- Fills the gap between the ball-shaped shoulder of a robot and its upper arm.
- Datum: the shoulder's centre; z up, y backward, with the arm hanging.
- Sits on the arm's root: a disc of 58 mm, z = -81 to -69. From the disc's rear edge an upright 48 mm wide rises at y = 31 to 43, with a 10 mm fillet in front of it.
- Shoulder ball: radius 65 mm about the datum. The part swings round it with the arm.
- Upper arm below: top face at z = -82, 78 mm across, twisting 90° each way.
- It must go on after root and arm are joined.
- No load but knocks. 80 a year.

The upright blocks the way from above and the arm from below, so the collar must come from the front. It is a C, open at the back over the full width of its bore. The bore is 58.2 mm, and it is bonded to the root's 58 mm disc.

Its top is hollowed to a radius of 66 mm, which keeps 1 mm from the ball at every angle of the arm. The underside stands at z = -81, 1 mm above the twisting arm.

Outside it tapers from 76 mm at the bottom toward the ball, a little inside the arm's 78. Above the disc the bore widens to 66 mm, which saves material. The root's fillet stands in the open back, 5 mm clear on each side.

Ten upright flutes run round the front; the thinnest wall behind them is 1.5 mm.

The hollow top and the flutes come free in sintered PA12, which is then painted.

The part in CadQuery (millimetres):

```python
"""Arm collar. Closes the gap between the shoulder's ball and the upper arm."""

import cadquery as cq

SHOULDER_FACE = 8  # the output flange stands this far out
ARM_FACE = 8
SHOULDER_ROLL_SEAT = (0, 24, 0)
CAP_R = 65
COLLAR_SLOTS = range(180, 361, 20)
ARM_ROOT = (12, 48)
ARM_TWIST_SEAT = (0, 0, -88)

z, y = ARM_TWIST_SEAT[2] + ARM_FACE - 1, SHOULDER_ROLL_SEAT[1] + SHOULDER_FACE - 1

collar = (
    cq.Workplane("XZ")
    .polyline([(29.1, z), (38, z), (36, -50), (33, -50), (33, z + ARM_ROOT[0]), (29.1, z + ARM_ROOT[0])])
    .close()
    .revolve(360, (0, 0, 0), (0, 1, 0))
)
collar = collar.cut(cq.Workplane("XY").sphere(CAP_R + 1))
collar = collar.cut(
    cq.Workplane("XY", origin=(0, 0, z)).box(2 * 29.1, y + 20, -40 - z, centered=(True, False, False))
)

slots = (
    cq.Workplane("XY", origin=(0, 0, z + 4))
    .polarArray((36.5 + 40) / 2, COLLAR_SLOTS[0], COLLAR_SLOTS[-1] - COLLAR_SLOTS[0], len(COLLAR_SLOTS))
    .slot2D(40 - 36.5 + 4, 4)
    .extrude(15)
)

result = collar.cut(slots)
```
